This cover closes the gap between a robot's fixed pedestal and its turning torso. It carries no load. Indoors, 200 a year.

Datum: the waist axis on the fixed seat plate; x right, y rearward, z up, mm.
- M4 threads in the seat: (±73, 0) and (0, 73).
- A joint drive, 104 across, rises through the middle.
- The torso's lower edge is at z 44 and turns 35° each way. Match its outline: front at y −90 and 134 wide, sides at x ±112, rounded back to y 112.
- The pedestal covers end at z 15. The part must fill their necks. Front half widths: 39 at z −152, 65 at −50, 90 at −27. Back: 30 at −106, 95 at −59, 114 at 3. In front, a scoop in the cover runs back to the part's face, with its floor at z −154; the part must reach below it.
- It is fitted from above, before the torso.

The outline follows the torso, so the two read as one body when it faces forward. The top ends at z 41, which leaves 3 mm to the turning edge, and its rim is rounded to 6 mm.

Below z 15 the skin continues only as two tongues, one in each neck, with 0.4 mm of gap. Such a shape, with a closed top and hanging tongues, would need a complex mould; at 200 a year I print it in resin, then sand and paint it.

The wall is 2.5 mm. Where it leans into the pedestal covers, its lower edge ends in a land about half as thick, so that it doesn't run out to a knife edge. The top has a 108 mm hole, 2 mm clear of the drive all round. Three 15 mm pillars hang from the top onto the seat. Their screws go down 9 mm wells and clamp 4 mm of resin.

CAD program (build123d, mm):

```python
"""Waist collar. Here z counts from the floor: the brief's seat lies at z 644."""

import math
from collections import namedtuple
from functools import cache
from build123d import *

DECK_Z = 147
SEAM_Z = 686
WALL = 2.5
SEAM = 0.4
PEDESTAL_Y = -8
APRON_TOP = 512
V_NECK = [(27, 247, 16), (39, 345, 0), (65, 447, 0)]  # neck of the front apron, the pedestal's front cover: half width, height above the deck, corner radius
V_FLOOR_Z = 343
FRONT_NECK = [(90, 470, 60), (128, 540, 0)]  # the aprons end at the collar, so that they draw off straight
BACK_NECK = [(30, 391, 40), (95, 438, 40), (114, 500, 20), (128, 540, 0)]
WAIST_SECTION = (67, 90, 112, 56, 112)
COLLAR_TOP = SEAM_Z - 1
SEAM_EDGE = 6
COLLAR_LAND = [(-74, 611, 0), (-36, 656, 60), (PEDESTAL_Y, 656, 0), (PEDESTAL_Y, 638, 0), (30, 638, 50), (66, 581, 0)]  # y and z of the land on the collar's lower edge
COLUMN_HEAD_BOLTS = 146
DRIVE_D = 104
Z_MOUNT = -47
WAIST_FACE = 691


def sin(a):
    return math.sin(math.radians(a))


def cos(a):
    return math.cos(math.radians(a))


def outline(corners):
    """A closed wire through corners (u, v) or (u, v, radius)."""
    spots, runs = [Vector(*c[:2]) for c in corners], []
    for k, corner in enumerate(corners):
        here, radius = spots[k], corner[2] if len(corner) > 2 else 0
        back, on = (spots[k - 1] - here).normalized(), (spots[(k + 1) % len(spots)] - here).normalized()
        half = back.get_angle(on) / 2
        leg = radius * cos(half) / sin(half)
        runs.append([here + back * leg, here + (back + on).normalized() * (radius / sin(half) - radius), here + on * leg] if radius > 0 else [here])
    edges = []
    for run, following in zip(runs, runs[1:] + runs[:1]):
        if len(run) == 3:
            edges.append(Edge.make_three_point_arc(*run))
        if (following[0] - run[-1]).length > 1e-6:
            edges.append(Edge.make_line(run[-1], following[0]))
    return Wire(edges)


def across(axis, at=0):
    """The plane square to an axis; its coordinates are the other two, in their order."""
    return {"x": Plane.YZ.offset(at), "y": Plane.XZ.offset(-at), "z": Plane.XY.offset(at)}[axis]


def figure(corners, axis="z", at=0):
    return across(axis, at) * Face(outline(corners))


def prism(corners, axis, start, end):
    return Solid.extrude(figure(corners, axis, start), Vector(*[(end - start) * (axis == a) for a in "xyz"]))


def block(x0, x1, y0, y1, z0, z1):
    return Solid.make_box(abs(x1 - x0), abs(y1 - y0), abs(z1 - z0), Plane((min(x0, x1), min(y0, y1), min(z0, z1))))


def rod(d, start, end):
    way = Vector(end) - Vector(start)
    return Solid.make_cylinder(d / 2, way.length, Plane(start, z_dir=way))


def both_sides(half):
    """A figure that is symmetric about u = 0, from the corners of its right half."""
    return [*half, *[(-u, *rest) for u, *rest in half[::-1]]]


def half_section(profile):
    """The face to revolve about z, from corners (diameter, z) or (diameter, z, radius)."""
    return figure([(d / 2, *rest) for d, *rest in profile], "y")


def inset(corners, by):
    """The figure with each side moved in, all alike or side by side."""
    by = by if isinstance(by, list) else [by] * len(corners)
    pairs = list(zip(corners, corners[1:] + corners[:1]))
    turn = math.copysign(1, sum(a[0] * b[1] - b[0] * a[1] for a, b in pairs))
    ways = [Vector(b[0] - a[0], b[1] - a[1]).normalized() for a, b in pairs]
    moved = []
    for k, (u, v, r) in enumerate(corners):
        a, b = ways[k - 1], ways[k]
        bend = turn * a.cross(b).Z
        shift = (b * by[k - 1] - a * by[k]) / bend
        moved.append((u + shift.X, v + shift.Y, r and max(r - math.copysign(1, bend) * (by[k - 1] + by[k]) / 2, 0.5)))
    return moved


def slab(corners, axis, start, end, wall=0, ends=(0, 0)):
    """A solid of one section, or the room a wall inside it. An end is closed with that edge radius, or open if None."""
    first, last = (t + way * (-abs(wall) if edge is None else wall) for t, way, edge in ((start, 1, ends[0]), (end, -1, ends[1])))
    solid = prism(inset(corners, wall), axis, first, last)
    for index, radius in zip((0, -1), ends):
        if radius and radius - wall > 0.5:
            solid = solid.fillet(radius - wall, solid.faces().sort_by({"x": Axis.X, "y": Axis.Y, "z": Axis.Z}[axis])[index].edges())
    return solid


def circle(d, count, start=0, about=(0, 0)):
    return [(about[0] + d / 2 * cos(start + 360 * k / count), about[1] + d / 2 * sin(start + 360 * k / count)) for k in range(count)]


def join(*solids):
    add(solids)


def cut(*solids):
    add(solids, mode=Mode.SUBTRACT)


DOWN = (0, 0, -1)
PITCH = {3: 0.5, 4: 0.7, 5: 0.8, 6: 1, 10: 1.5, 12: 1.75}
CLEARANCE = {3: 3.4, 4: 4.5, 5: 5.5, 6: 6.6, 10: 11}
COUNTERBORE = {3: 6, 4: 8, 5: 9.5, 6: 11}
DRILL_POINT = 0.3  # of the diameter, at 118 degrees
Drilling = namedtuple("Drilling", "at way d depth kind through head sunk", defaults=(True, 0, 0))


def on(level, spots, axis="z"):
    """Points of a pattern on the plane square to an axis."""
    return [across(axis, level).from_local_coords(spot) for spot in spots]


def clear(m, points, way, depth, sunk=0):
    return [Drilling(Vector(p), Vector(way), CLEARANCE[m], depth, "drill", True, COUNTERBORE[m] if sunk else 0, sunk) for p in points]


def core_of(hole):
    """Diameter and full depth of the drill, which may go before a tap or a reamer."""
    if hole.kind == "tap":
        return round(hole.d - PITCH[hole.d] + 0.01, 1), hole.depth + (0 if hole.through else 3 * PITCH[hole.d])
    if hole.kind == "ream":
        return round(hole.d - 0.2, 1), hole.depth + (0 if hole.through else 0.6)
    return hole.d, hole.depth


def drill(holes):
    """Cuts the holes into the piece that is being built."""
    tools = []
    for hole in holes:
        profile = [(0, 0), (hole.head, 0), (hole.head, hole.sunk), (hole.d, hole.sunk)] if hole.sunk else [(0, 0), (hole.d, 0)]
        profile.append((hole.d, hole.depth))
        if hole.through:
            profile.append((0, hole.depth))
        else:
            d, depth = core_of(hole)
            profile += [(d, hole.depth), (d, depth), (0, depth + DRILL_POINT * d)]
        tools.append(Plane(hole.at, z_dir=hole.way) * Solid.revolve(half_section(profile), 360, Axis.Z))
    cut(*tools)


PEDESTAL = Pos(0, PEDESTAL_Y, DECK_Z)
HALF_TURN = Rot(0, 0, 180)


def waist_section(flat, front, half, side, back):
    return both_sides([(flat, -front, 10), (half, -side, 0.85 * half), (half, back, half - 6)])


BLOCK_FRAMES = [PEDESTAL, PEDESTAL * HALF_TURN]
COLLAR_LUGS = circle(COLUMN_HEAD_BOLTS, 4)[:3]
V_OPENING = both_sides([*V_NECK, *FRONT_NECK])
NECK_OPENING = both_sides(BACK_NECK)
COLLAR_SCREWS = clear(4, on(WAIST_FACE + Z_MOUNT + 4, COLLAR_LUGS), DOWN, 4)


@cache
def make_waist_collar():
    section, seat = waist_section(*WAIST_SECTION), WAIST_FACE + Z_MOUNT
    with BuildPart() as collar:
        join(slab(section, "z", DECK_Z + V_FLOOR_Z - 4, COLLAR_TOP, 0, (0, SEAM_EDGE)))
        cut(slab(section, "z", DECK_Z + V_FLOOR_Z - 4, COLLAR_TOP, WALL, (None, SEAM_EDGE)))
        for frame, opening in zip(BLOCK_FRAMES, (V_OPENING, NECK_OPENING)):  # a tongue hangs in each apron's neck
            cut(frame * block(-150, 150, -150, 0, 300, APRON_TOP + SEAM).cut(prism(inset(opening, SEAM), "y", -160, 10)))
        cut(prism(COLLAR_LAND, "x", -150, 150))  # ends the wall half as thick, where it leans into the aprons
        for x, y in COLLAR_LUGS:  # hung from the top on the waist plate
            join(rod(15, (x, y, seat), (x, y, COLLAR_TOP - 1)))
            cut(rod(9, (x, y, seat + 4), (x, y, COLLAR_TOP)))
        cut(rod(DRIVE_D + 4, (0, 0, seat), (0, 0, COLLAR_TOP)))
        drill(COLLAR_SCREWS)
    return collar.part


result = make_waist_collar()
```
